- Fixed body of a small rotary table. Heights are from its mounting face; x runs from the table axis to the pinion.
- Machine: four M8 on a 110 mm square, 5 mm dowels at (45, 60) and (-45, -60), frame 130 mm square.
- Fixed bearing ring: bore 62, spigot 78.96, seat at 12, six M4 on a 72 circle. A 3 mm pin stands 4.5 below the seat, at radius 34.2 and 210°.
- Gear wheel: 117.5 across, bore 94, from 3.5 to 15.5. The turning table's spigot sits in it, bore 90, from 10.5 up; within that bore the table's underside is at 14.5.
- Seal 114 x 126 x 7, outer face at 25.
- Pinion at x = 64: 14.6 across, top at 16, on a 23 mm collar up to 3. It enters 2.1 further out, then slides in.
- Drive flange below, 60 square: M4 at (81, ±25) and (39, ±10), 4 mm dowels at (74, ±25.5).
- Switch: M2.5 at (76, ±7.5).
- Loads: 2,000 N thrust, 50 N m tilting, 1,410 N at the mesh.
- Oil mist; 500 a year.

Many of its faces are seats or joints, so at 500 a year I mill it from 6061-T6 billet and anodise it.

The wheel needs a room 120 mm across. In a 130 mm frame that leaves 5 mm of wall at the flats, and only 2 mm around the 126 mm seal seat. The floor under the wheel is 3 mm, 0.5 mm clear of it. A pedestal 88 mm across carries the bearing ring on a 79 mm pilot, with screws sunk from below.

The pinion's pocket is 17 mm across and centred at x = 65, so the pinion can enter 2.1 mm further out. A small hump closes it, with a side wall of only 1.5 mm. The collar stands in a 26 mm recess that opens into the wheel's room.

Scallops in the 140 mm boss make room for the M8 heads. A nose 60 mm wide carries the drive flange, and a slot in its end lets that flange be levered off.

The part in CadQuery (millimetres):

```python
"""Housing."""

import math
import cadquery as cq

BREAK = 0.3  # broken edges and the mouths of holes
LEAD = 0.5  # lead-in of seats and spigots
EDGE = 0.8  # chamfer of the outer edges
POINT = 140  # drills' point angle
PITCH = {2.5: 0.45, 3: 0.5, 4: 0.7, 5: 0.8, 8: 1.25}
CLEAR = {3: 3.4, 4: 4.5, 5: 5.5}
COUNTERBORE = {3: 6, 4: 7.5, 5: 9}
SCREW_TAP = 8.5  # M4 thread in aluminium, for 7 of screw
DOWEL_D = 4
DOWEL_IN = 5
PIN_L = 20
MAIN_SEAL = (114, 126, 7)
FRAME, FRAME_R, FLANGE_T = 130, 10, 14
BOSS_D, BOSS_TOP, SCALLOP_D = 140, 25, 18
BORE = 62
CENTRES = 64  # table axis to pinion axis
BLOCK, BLOCK_R, NOSE_FILLET = 60, 4, 6
HUMP_D, HUMP_TOP, HUMP_FILLET = 20, 20, 4  # roofs the pinion
MOUNT_PITCH, MOUNT_D = 110, 9
MOUNT_SPOTS = [(sx * MOUNT_PITCH / 2, sy * MOUNT_PITCH / 2) for sx, sy in ((1, 1), (-1, 1), (-1, -1), (1, -1))]
LOCATING_D, LOCATING_SPOTS = 5, [(45, 60), (-45, -60)]
SENSOR_SPOTS, SENSOR_TAP = [(76, 7.5), (76, -7.5)], 5  # M2.5, for the home switch kit
PRY_WIDE, PRY_DEEP, PRY_HIGH, PRY_R = 20, 3, 3, 2.5  # slot to lever the bearing flange off
ROOM_D, FLOOR = 120, 3  # the wheel's room
PEDESTAL_D, PEDESTAL_TOP, RING_SEAT, RING_PILOT = 88, 13.5, 12, 79
POCKET_D, POCKET_X, POCKET_TOP = 17, CENTRES + 1, 16.5  # the pinion's room, with travel to set the backlash
COLLAR_ROOM, COLLAR_ROOM_TOP = 26, 3.5  # the hub's collar stands in the floor, close under the teeth
SEAL_SEAT = BOSS_TOP - MAIN_SEAL[2]
RING_PCD = 72
RING_SCREWS = 6
RING_SINK = 5
PLUG_PIN_R = 34.2
PLUG_PIN_IN = 15.5
PLUG_ANGLE = 210
CLOCK_D, CLOCK_DEEP = 3.2, PIN_L - PLUG_PIN_IN + 0.5  # the pin's hole in the housing
FLANGE_SCREWS, FLANGE_DOWELS = [(17, 25), (-25, 10), (-25, -10), (17, -25)], [(10, 25.5), (10, -25.5)]


def on_circle(diameter, count, first=0.0):
    turns = [math.radians(first + 360 * k / count) for k in range(count)]
    return [(diameter / 2 * math.cos(t), diameter / 2 * math.sin(t)) for t in turns]


RING_SPOTS = on_circle(RING_PCD, RING_SCREWS)
NOSE_SCREWS, NOSE_DOWELS = ([(CENTRES + x, y) for x, y in spots] for spots in (FLANGE_SCREWS, FLANGE_DOWELS))
CLOCK_SPOTS = on_circle(2 * PLUG_PIN_R, 1, PLUG_ANGLE)


def turned(corners):
    """A round piece, from corners (diameter, height) or (diameter, height, chamfer)."""
    return cq.Workplane("XZ").polyline([(d / 2, z) for d, z in chamfered(corners)]).close().revolve()


def chamfered(corners):
    points = []
    for k, (d, z, *cut) in enumerate(corners):
        for near in (corners[k - 1], corners[(k + 1) % len(corners)]) if cut else ():
            share = cut[0] / math.hypot((near[0] - d) / 2, near[1] - z)
            points.append((d + (near[0] - d) * share, z + (near[1] - z) * share))
        points += [] if cut else [(d, z)]
    return points


def hole(*steps, blind=False, lead=BREAK, up=False):
    """A stepped hole, steps (diameter, depth) from a face at z = 0; it runs down, or up from an underside."""
    corners, above = [(0, 0), (steps[0][0] + 2 * lead, 0)], lead
    for d, depth in steps:
        corners += [(d, above), (d, depth)]
        above = depth
    corners.append((0, above + blind * d / 2 / math.tan(math.radians(POINT / 2))))
    return turned([(d, z if up else -z) for d, z in dict.fromkeys(corners)])


def core(size):
    return round((size - PITCH[size]) * 20) / 20


def drill_depth(size, deep):
    return deep + 2 * PITCH[size]


def tapped(size, deep, up=False):
    return hole((size, deep), (core(size), drill_depth(size, deep)), blind=True, lead=0.2, up=up)


def reamed(d, deep, up=False):
    return hole((d, deep + 0.3), (d - 0.2, deep + 0.9), blind=True, up=up)


def counterbored(size, sink, through):
    return hole((COUNTERBORE[size], sink), (CLEAR[size], through), lead=0.2, up=True)


def at(z, spots, tool):
    """The tool, repeated at the spots at height z."""
    return (
        cq.Workplane("XY", origin=(0, 0, z))
        .pushPoints(spots)
        .eachpoint(lambda loc: tool.val().moved(loc), True)
    )


def flange():
    block = cq.Workplane("XY").moveTo(CENTRES, 0).rect(BLOCK, BLOCK).extrude(FLANGE_T).edges("|Z").fillet(BLOCK_R)
    return (
        cq.Workplane("XY")
        .rect(FRAME, FRAME)
        .extrude(FLANGE_T)
        .edges("|Z")
        .fillet(FRAME_R)
        .union(block)
        .edges("|Z")
        .filter(lambda e: abs(e.Center().x - FRAME / 2) < 0.01 and abs(abs(e.Center().y) - BLOCK / 2) < 0.01)
        .fillet(NOSE_FILLET)
        .faces(">Z")
        .edges()
        .chamfer(EDGE)
        .faces("<Z")
        .edges()
        .chamfer(BREAK)
    )


def boss():
    return (
        cq.Workplane("XY", origin=(0, 0, FLANGE_T - EDGE))
        .circle(BOSS_D / 2)
        .extrude(BOSS_TOP - FLANGE_T + EDGE)
        .intersect(cq.Workplane("XY").box(FRAME, FRAME, FRAME))
        .pushPoints(MOUNT_SPOTS)
        .circle(SCALLOP_D / 2)  # room for the bolts' heads
        .cutThruAll()
    )


def hump():
    high = HUMP_TOP - FLANGE_T
    root = cq.Workplane("XY", origin=(FRAME / 2 - HUMP_D / 2, 0, FLANGE_T)).rect(HUMP_D, 2 * HUMP_D).extrude(high)
    return (
        cq.Workplane("XY", origin=(POCKET_X, 0, FLANGE_T))
        .circle(HUMP_D / 2)
        .extrude(high)
        .union(root)
        .edges("|Z")
        .filter(lambda e: abs(e.Center().x - FRAME / 2) < 0.01 and abs(abs(e.Center().y) - HUMP_D / 2) < 0.01)
        .fillet(HUMP_FILLET)
    )


def pry_slot():
    return (
        cq.Workplane("XY")
        .moveTo(CENTRES + BLOCK / 2, 0)
        .rect(2 * PRY_DEEP, PRY_WIDE)
        .extrude(PRY_HIGH)
        .edges("|Z")
        .fillet(PRY_R)
    )


room = [(0, 0), (BORE + 2 * LEAD, 0), (BORE, LEAD), (BORE, RING_SEAT, BREAK), (RING_PILOT, RING_SEAT), (RING_PILOT, PEDESTAL_TOP, BREAK),
        (PEDESTAL_D, PEDESTAL_TOP), (PEDESTAL_D, FLOOR), (ROOM_D, FLOOR), (ROOM_D, SEAL_SEAT), (MAIN_SEAL[1], SEAL_SEAT),
        (MAIN_SEAL[1], BOSS_TOP - LEAD), (MAIN_SEAL[1] + 2 * LEAD, BOSS_TOP), (0, BOSS_TOP)]

housing = flange().union(boss()).faces(">Z").edges().chamfer(EDGE).union(hump())
housing = (
    housing.cut(turned(room))
    .cut(at(0, [(POCKET_X, 0)], hole((COLLAR_ROOM, COLLAR_ROOM_TOP), (POCKET_D, POCKET_TOP), up=True)))
    .cut(at(RING_SEAT, CLOCK_SPOTS, hole((CLOCK_D, CLOCK_DEEP), blind=True)))
    .cut(pry_slot())
    .cut(at(FLANGE_T, MOUNT_SPOTS, hole((MOUNT_D, FLANGE_T), lead=LEAD)))
    .cut(at(0, LOCATING_SPOTS, hole((LOCATING_D, FLANGE_T), up=True)))
    .cut(at(FLANGE_T, SENSOR_SPOTS, tapped(2.5, SENSOR_TAP)))
    .cut(at(0, RING_SPOTS, counterbored(4, RING_SINK, RING_SEAT)))
    .cut(at(0, NOSE_SCREWS, tapped(4, SCREW_TAP, up=True)))
    .cut(at(0, NOSE_DOWELS, reamed(DOWEL_D, DOWEL_IN, up=True)))
)

result = housing
```
